Female face of a 230 V, 10 A blind coupling, three poles and earth. Depths run from the housing neck's face, heights from the pole row.
- Mating well: takes a nose 18.8 wide, 14 long, from -7.1 to +3.2 mm. Keys: two channels between the poles, one square top corner, two keyways below.
- Mating pins: 2 mm, pitch 6.5. Earth blade: 14 x 1, at -4.5.
- Three contact sleeves from behind, 3.4 across; mouths, 3.2 when spread, 10 before the face. Collars 4.2 across, 2 long, front 0.5 behind the face.
- Earth spring, 0.5 thick at -4.8, fitted from the front: shoulder 9 wide, 3 behind the face; tang 6 wide; two 2.6 fingers at ±3.2 that bend downward.
- Neck: seat 20.2 wide, -9.4 to +6.9, 2.5 deep; then 19.4 wide, narrowing to 19.0 at a catching edge 20.6 behind the face. Resin is poured behind.
- -20 to +70 °C; 30,000 a year.

The sleeves come from behind and the spring from the front, so each needs a stop facing the other way. I mould the piece along its axis in flame-retardant, glass-filled PBT, which stays stiff and true round the contacts. The flange hides the barbs' catching faces from that draw, so the mould needs a slide at each side to free them.

Each pole bore steps from a 2.4 mm entry to a chamber that narrows forward from 3.6 to 3.4 mm, in which the sleeve's mouth has room to spread to 3.2 mm, and then to the collar's seat. Six small ribs there leave 4.12 mm for the 4.2 mm collar, so they grip it until the resin sets. The entry ends 0.5 mm short of the sleeve's mouth, which keeps the tines free.

Notches open the earth slot downward, giving the spring's fingers room to bend. A block behind the flange holds the tang and separates the poles.

The flange fills the neck's seat. Two long arms with 0.4 mm barbs snap behind the catching edge; over 18 mm that bends them by only about 0.2% strain. A pocket in the flange's rim keeps the gate's stub off the seat.

The part in FreeCAD (millimetres):

```python
"""Socket insert. The neck's face is at x = -66.5 and the pole row at z = 13.8; the nose points to -x."""

from math import cos, radians, tan
import FreeCAD as App
import Part
from FreeCAD import Vector

STEP_X = 46
DRAFT = 1
CORE_DRAFT = 0.6
PLAY = 0.1
SOCKET_X = -66.5
NECK_Z = 1.4
SOCKET_SEAT, SOCKET_THROAT = (20.2, 4.4, 20.7), (19.4, 4.9, 19.7)
SEAT_R = 1.6
NOSE_L, NOSE_W, NOSE_Z, NOSE_TOP = 14, 18.8, 6.7, 17
NOSE_X = SOCKET_X - NOSE_L
PITCH, POLE_Z = 6.5, 13.8
POLE_YS = (-PITCH, 0, PITCH)  # neutral, up, down
CHANNEL_TOP, CHANNEL_FLOOR, CHANNEL_Z, LOBE_R = 2.4, 0.8, 13.2, 1.6
ENTRY_D, FUNNEL_D, ENTRY_L = 2.4, 3.6, 3.5
SLOT_W, SLOT_H, SLOT_Z = 16.4, 2, 9.5
FINGER_Y, NOTCH_W, KEYWAY_Y, KEYWAY_W, KEYWAY_H = 3.2, 3.6, 6.8, 1.6, 0.9
FLANGE_T = 2.5
CHAMBER_D = 3.6
BORE_D = 4.3
GRIP_D = 4.12
GRIP_W = 0.5
HOLDER_L, HOLDER_Z, HOLDER_TOP, WINDOW_Z, WINDOW_TOP, GATE_W, GATE_SINK = 3, 7, 18, 7.4, 10.2, 4, 0.5
LATCH_Z, LATCH_H, LATCH_TIP, BARB, BARB_L, BARB_H = 8.6, 3.6, 0.8, 0.4, 2, 2.8
COLLAR_L = 2
SPRING_T = 0.5
SPRING_Z = 9
FINGER_W = 2.6
FORK_X = SOCKET_X + 1.5
FORK_L = 1.5
SPRING_X, SPRING_W = FORK_X + FORK_L, 2 * FINGER_Y + FINGER_W
TANG_W = 6


def slope(angle):
    return tan(radians(angle))


def window(width, bottom, top, radius=0, grow=0, y=0):
    """Corners of a rectangle around y, as (y, z, corner radius)."""
    half, r = width / 2 + grow, radius + grow if radius else 0
    low, high = bottom - grow, top + grow
    return [(y - half, low, r), (y + half, low, r), (y + half, high, r), (y - half, high, r)]


def rounded(x, corners, inset=0):
    """A wire across the product at x, from anticlockwise (y, z, corner radius), moved inwards by inset."""
    points = [Vector(x, y, z) for y, z, _ in corners]
    normal = Vector(1, 0, 0)
    bends = []
    for i, (_, _, radius) in enumerate(corners):
        a = (points[i] - points[i - 1]).normalize()
        b = (points[(i + 1) % len(points)] - points[i]).normalize()
        corner = points[i] + normal.cross(a + b) * (inset / (1 + a.dot(b)))
        if not radius:
            bends.append((corner, None, corner))
            continue
        r = radius - inset if a.cross(b).x > 0 else radius + inset
        half = a.getAngle(b) / 2
        reach = r * tan(half)
        middle = corner + (b - a).normalize() * (r / cos(half) - r)
        bends.append((corner - a * reach, middle, corner + b * reach))
    edges = []
    for i, (start, middle, end) in enumerate(bends):
        if middle is not None:
            edges.append(Part.Arc(start, middle, end).toShape())
        edges.append(Part.LineSegment(end, bends[(i + 1) % len(bends)][0]).toShape())
    return Part.Wire(edges)


def tapered(corners, x, length):
    inset = abs(length) * slope(CORE_DRAFT)
    return Part.makeLoft([rounded(x, corners), rounded(x + length, corners, inset)], True, True)


def bulkhead_x(z):
    return STEP_X - (z - NECK_Z) * slope(DRAFT)


def nose_outline():
    """STAK 3 key: three lobes, of which the first has a square corner."""
    half = NOSE_W / 2
    wide, narrow = CHANNEL_TOP / 2, CHANNEL_FLOOR / 2
    corners = [(-half, NOSE_Z, 0.3), (half, NOSE_Z, 0.3), (half, NOSE_TOP, LOBE_R)]
    for y in (PITCH / 2, -PITCH / 2):
        corners += [(y + wide, NOSE_TOP, LOBE_R), (y + narrow, CHANNEL_Z, 0.4),
                    (y - narrow, CHANNEL_Z, 0.4), (y - wide, NOSE_TOP, LOBE_R)]
    return corners + [(-half, NOSE_TOP, 0.3)]


def slot(x, inset=0):
    y, r = (SLOT_W - SLOT_H) / 2, SLOT_H / 2 - inset
    low, high = SLOT_Z - r, SLOT_Z + r
    return Part.Wire([
        Part.LineSegment(Vector(x, -y, low), Vector(x, y, low)).toShape(),
        Part.Arc(Vector(x, y, low), Vector(x, y + r, SLOT_Z), Vector(x, y, high)).toShape(),
        Part.LineSegment(Vector(x, y, high), Vector(x, -y, high)).toShape(),
        Part.Arc(Vector(x, -y, high), Vector(x, -y - r, SLOT_Z), Vector(x, -y, low)).toShape(),
    ])


BARB_X = bulkhead_x(LATCH_Z + BARB_H / 2) - PLAY


def latches(root_x):
    """Two arms whose barbs snap out behind the shell's end wall."""
    edge = SOCKET_THROAT[0] / 2 - (abs(root_x) - BARB_X) * slope(CORE_DRAFT)
    length = abs(root_x) - BARB_X + BARB_L
    root_t = LATCH_TIP + 2 * length * slope(CORE_DRAFT)
    arm = tapered(window(root_t, LATCH_Z - LATCH_H / 2, LATCH_Z + LATCH_H / 2,
                         y=edge - 2 * PLAY - root_t / 2), root_x, length)
    profile = [Vector(-BARB_X + x, edge + y, LATCH_Z - BARB_H / 2)
               for x, y in ((0, BARB), (0, -0.6), (BARB_L, -0.6), (0.3, BARB), (0, BARB))]
    barb = Part.Face(Part.makePolygon(profile)).extrude(Vector(0, 0, BARB_H))
    arm = arm.fuse(barb).removeSplitter()
    return [arm, arm.mirror(Vector(0, 0, 0), Vector(0, 1, 0))]


def gate_pocket(x, seat):
    """Keeps the gate's stub on a flange's rim clear of the seat."""
    return Part.makeBox(FLANGE_T, GATE_W, 2 * GATE_SINK,
                        Vector(x - FLANGE_T / 2, -GATE_W / 2, seat[2] - GATE_SINK))


def poles(d, x, to, draft=0):
    length, axis = abs(to - x), Vector(to - x, 0, 0)
    bores = []
    for y in POLE_YS:
        base = Vector(x, y, POLE_Z)
        if draft:
            bores.append(Part.makeCone(d / 2, d / 2 - length * slope(draft), length, base, axis))
        else:
            bores.append(Part.makeCylinder(d / 2, length, base, axis))
    return bores


def collar_seats(x, to):
    """Clearance bores, each with six crush ribs that grip a contact's collar until the resin has set."""
    seats = []
    for y, bore, grip in zip(POLE_YS, poles(BORE_D, x, to), poles(GRIP_D, x, to)):
        rib = Part.makeBox(abs(to - x), GRIP_W, GRIP_W,
                           Vector(min(x, to), y + BORE_D / 2 - GRIP_W / 2, POLE_Z - GRIP_W / 2))
        ribs = [rib.rotated(Vector(x, y, POLE_Z), Vector(1, 0, 0), 30 + 60 * i) for i in range(6)]
        seats.append(bore.cut(ribs).fuse(grip).removeSplitter())
    return seats


def spring_slit(width, x, to):
    height = SPRING_T + PLAY
    return Part.makeBox(to - x, width, height, Vector(x, -width / 2, SPRING_Z - height / 2))


def fork_room():
    """Windows in which the earth spring's fingers bend, and a slit for its fork."""
    room = []
    for y in (-FINGER_Y, FINGER_Y):
        outline = rounded(SOCKET_X, window(FINGER_W + 0.6, WINDOW_Z, WINDOW_TOP, radius=0.2, y=y))
        room.append(Part.Face(outline).extrude(Vector(FORK_X - SOCKET_X, 0, 0)))
    return room + [spring_slit(SPRING_W + 2 * PLAY, SOCKET_X, SPRING_X)]


back = SOCKET_X + FLANGE_T
body = tapered(nose_outline(), SOCKET_X, -NOSE_L)

# earth slot, notches for the spring's fingers, keyways
body = body.cut(Part.makeLoft([slot(NOSE_X), slot(SOCKET_X, NOSE_L * slope(CORE_DRAFT))], True, True))
for side in (1, -1):
    notch = window(NOTCH_W, 2 * NOSE_Z - SLOT_Z, SLOT_Z, y=side * FINGER_Y)
    keyway = window(KEYWAY_W, NOSE_Z - KEYWAY_H, NOSE_Z + KEYWAY_H, radius=0.3, y=side * KEYWAY_Y)
    body = body.cut(tapered(notch, NOSE_X, NOSE_L))
    body = body.cut(tapered(keyway, NOSE_X, NOSE_L))

flange = tapered(window(*SOCKET_SEAT, radius=SEAT_R, grow=-PLAY), SOCKET_X, FLANGE_T)
# holds the spring's tang, and parts the poles
holder = tapered(window(2 * PITCH - 1, HOLDER_Z, HOLDER_TOP, radius=0.6), back, HOLDER_L)
body = body.fuse([flange, holder] + latches(back)).removeSplitter()

body = body.cut(gate_pocket(SOCKET_X, SOCKET_SEAT))
for room in fork_room():
    body = body.cut(room)
x = back + HOLDER_L
body = body.cut(spring_slit(TANG_W + PLAY, SPRING_X, x))

seat_x, entry_x = back - COLLAR_L, NOSE_X + ENTRY_L
for bores in (poles(BORE_D, x, back), collar_seats(back, seat_x),
              poles(CHAMBER_D, seat_x, entry_x, CORE_DRAFT), poles(ENTRY_D, entry_x, NOSE_X),
              poles(FUNNEL_D, NOSE_X, NOSE_X + (FUNNEL_D - ENTRY_D) / 2 + PLAY, 45)):
    body = body.cut(bores)

result = body.removeSplitter()
Part.show(result)
```
